A compass's rotating ring is set in the dark by counting clicks, and this part makes them. Heights are from the base of the round case, radius 23.75 mm: two 2.5 mm rivets hold the part to the wall, 5.25 mm up and 18 degrees either side of its centre, while the ring's 120 serrations, with 90 degree gaps, run from 13.4 to 15.9 mm up, with crests at radius 24.98 mm and roots at 24.33 mm. The ring is pushed on from above after this part is fitted, and should then be held by 1 to 1.5 N in each gap; above 14.7 mm the part must keep within a lid notch 5 mm wide and 4 mm high, it must not disturb a magnetic needle, and the works needs 50,000 a year for outdoor use.

Repeated bending beside a magnetic needle points to phosphor bronze, here 0.3 mm strip from a progressive die and multi-slide. The foot is bent into three flats that touch the case, and is riveted at both ends. An upright tongue between the rivets leans out 18 degrees and narrows from 6 to 1.6 mm, which spreads the strain and clears the lid's notch.

Its end hooks back into a 46 degree point with a 0.15 mm tip, which enters the 90 degree gaps. The point slopes 60 degrees downward, so the descending ring wedges it aside.

A gap holds the nose about 0.5 mm out from its free place, for an estimated 1.2 N. Over a crest it moves at most 1.15 mm, so 2.8 N acts 9 mm above the root: 2.8 x 9 / 0.09 = 280 MPa. The bends have an inside radius of 0.9 mm, three thicknesses.

The model, in CadQuery:

```python
"""Click spring."""

from math import cos, radians, sin, tan
import cadquery as cq

LID_R = 27
CASE_R = 23.75
RIVET_HOLE = 2.6
CLICK_T = 0.3
CLICK_BEND = 0.9
CLICK_SPAN = 18
BEZEL_TOP = 18.3
CLICK_Z, FOOT_H, FOOT_END, FOOT_CORNER = 5.25, 6.5, 3.3, 1
TONGUE_Z, TONGUE_W, TONGUE_SLOT, TONGUE_LEAN, TONGUE_L = 5, 6, 1.2, 18, 9.2
NOSE_W, NOSE_L, NOSE_ANGLE, NOSE_R = 1.6, 1.7, 46, 0.15  # a point that reaches into a gap between two teeth
NOSE_SLOPE = 60  # it hooks downward, so that the bezel wedges it aside on its way on


def middle(start, heading, t, run):
    """Middle line of bent sheet, as (x, y, heading) at the start, and halfway and at the end of each step.
    A run lists its flats, and its bends as (inside radius, angle)."""
    x, y = start
    places = [(x, y, heading)]
    for step in run:
        if isinstance(step, tuple):
            length, turn = 2 * (step[0] + t / 2) * sin(radians(abs(step[1]) / 4)), step[1] / 2
        else:
            length, turn = step / 2, 0
        for _ in range(2):
            way = radians(heading + turn / 2)
            x, y, heading = x + length * cos(way), y + length * sin(way), heading + turn
            places.append((x, y, heading))
    return places


def follow(section, side, run):
    """Draw one side of bent sheet."""
    for i, step in enumerate(run):
        halfway, end = side[2 * i + 1], side[2 * i + 2]
        section = section.threePointArc(halfway, end) if isinstance(step, tuple) else section.lineTo(*end)
    return section


def sheet(plane, start, heading, t, run):
    """Section of bent sheet."""
    left, right = (
        [(x - s * sin(radians(a)), y + s * cos(radians(a))) for x, y, a in middle(start, heading, t, run)]
        for s in (t / 2, -t / 2)
    )
    section = follow(plane.moveTo(*left[0]), left, run)
    section = section.lineTo(*right[-1])
    return follow(section, right[::-1], run[::-1]).close()


CLICK_X, CLICK_FOOT = CASE_R + CLICK_T / 2, (CASE_R - CLICK_BEND) * tan(radians(CLICK_SPAN / 2))
FOOT_RUN = [CLICK_FOOT, (CLICK_BEND, CLICK_SPAN), CLICK_FOOT + FOOT_END]
TONGUE_RUN = [TONGUE_SLOT / 2, (CLICK_BEND, -TONGUE_LEAN), TONGUE_L, (CLICK_BEND, 90 + TONGUE_LEAN + NOSE_SLOPE)]


def foot_outline(side):
    """The foot, out to each side, with a slot around the root of the tongue."""
    inner, outer = TONGUE_W / 2, TONGUE_W / 2 + TONGUE_SLOT
    mid, low, top = (inner + outer) / 2, TONGUE_Z - TONGUE_SLOT / 2, TONGUE_Z + FOOT_H
    slot = (
        cq.Workplane("YZ")
        .moveTo(-outer, top)
        .lineTo(-outer, TONGUE_Z)
        .threePointArc((-mid, low), (-inner, TONGUE_Z))
        .lineTo(inner, TONGUE_Z)
        .threePointArc((mid, low), (outer, TONGUE_Z))
        .lineTo(outer, top)
        .close()
        .extrude(LID_R)
    )
    return (
        cq.Workplane("YZ", origin=(0, 0, CLICK_Z))
        .rect(2 * side, FOOT_H)
        .extrude(LID_R)
        .edges("|X")
        .fillet(FOOT_CORNER)
        .cut(slot)
    )


def tongue_outline(neck, top):
    """The tongue, which narrows up to its neck."""
    half = [(TONGUE_W / 2, TONGUE_Z), (NOSE_W / 2, neck), (NOSE_W / 2, top)]
    return cq.Workplane("YZ").polyline(half + [(-x, y) for x, y in half[::-1]]).close().extrude(LID_R)


def click_nose(plane):
    half, w = radians(NOSE_ANGLE / 2), NOSE_W / 2
    apex = NOSE_L + NOSE_R / sin(half) - NOSE_R
    shoulder = apex - w / tan(half)
    tip_x, tip_y = NOSE_L - NOSE_R + NOSE_R * sin(half), NOSE_R * cos(half)
    return (
        cq.Workplane(plane)
        .moveTo(0, w)
        .lineTo(0, -w)
        .lineTo(shoulder, -w)
        .lineTo(tip_x, -tip_y)
        .threePointArc((NOSE_L, 0), (tip_x, tip_y))
        .lineTo(shoulder, w)
        .close()
        .extrude(CLICK_T / 2, both=True)
    )


tongue_line = middle((CLICK_X, TONGUE_Z), 90, CLICK_T, TONGUE_RUN)
neck, end = tongue_line[-3], tongue_line[-1]
side = middle((CLICK_X, 0), 90, CLICK_T, FOOT_RUN)[-1][1]

foot = (
    sheet(cq.Workplane("XY", origin=(0, 0, CLICK_Z)), (CLICK_X, 0), 90, CLICK_T, FOOT_RUN)
    .extrude(FOOT_H / 2, both=True)
    .mirror("XZ", union=True)
    .intersect(foot_outline(side))
)
tongue = (
    sheet(cq.Workplane("XZ"), (CLICK_X, TONGUE_Z), 90, CLICK_T, TONGUE_RUN)
    .extrude(TONGUE_W / 2, both=True)
    .intersect(tongue_outline(neck[1], BEZEL_TOP))
)
slope = radians(NOSE_SLOPE)
nose = click_nose(
    cq.Plane(origin=(end[0], 0, end[1]), xDir=(-cos(slope), 0, -sin(slope)), normal=(-sin(slope), 0, cos(slope)))
)
spring = foot.union(tongue).union(nose)

rivet = cq.Workplane("YZ", origin=(0, 0, CLICK_Z)).circle(RIVET_HOLE / 2).extrude(LID_R)
for angle in (-CLICK_SPAN, CLICK_SPAN):
    spring = spring.cut(rivet.rotate((0, 0, 0), (0, 0, 1), angle))

result = spring
```
